- Job: carry two plastic rollers that guide a thin steel sealing strip through a moving carriage.
- Rollers: 7 mm outside diameter, 18 mm long, turning freely. Their middles lie 39 mm either side of the carriage's centre line. The carriage has stops at their inner ends, 59.4 mm apart, so they cannot slide inward along the axle.
- Supports: a wall on each side, inner faces 97 mm apart. The holes are drilled to suit the axle.
- Sheet covers close the holes from outside; their inner faces are 133.4 mm apart.
- Load: up to 5 N on each roller.
- Dry dust; no lubrication.
- Twelve in each machine, 2,400 a year.

At 5 N a roller the load hardly matters. Each roller sits 9.4 mm from its wall, so bending is 47 N mm, or 18 MPa in a 3 mm pin. The roller sets the diameter: 3 mm leaves it a wall of almost 2 mm.

Length does the retaining. At 132.5 mm the pin reaches deep into both walls and has 0.9 mm of end play between the covers. It slides in from one side, and the covers keep it there, so it needs no groove, thread or head.

That leaves a plain round pin. I cut it from ground 303 stainless bar, which already has the diameter and the running surface, and deburr the ends. Stainless does not rust where the plastic rollers run dry.

The model, in FreeCAD:

```python
"""Roller axle. Carries two strip rollers"""

import FreeCAD as App
import Part
from FreeCAD import Vector

XP = Vector(1, 0, 0)
PIN_D = 3
AXLE = 132.5  # the axles slide in, and the carriage covers keep them there


def rod(d, start, end):
    """A cylinder on the x axis."""
    return Part.makeCylinder(d / 2, abs(end - start), Vector(min(start, end), 0, 0), XP)


def pair(offset, middle=0):
    return (middle - offset, middle + offset)


axle = rod(PIN_D, *pair(AXLE / 2))

result = axle
Part.show(result)
```
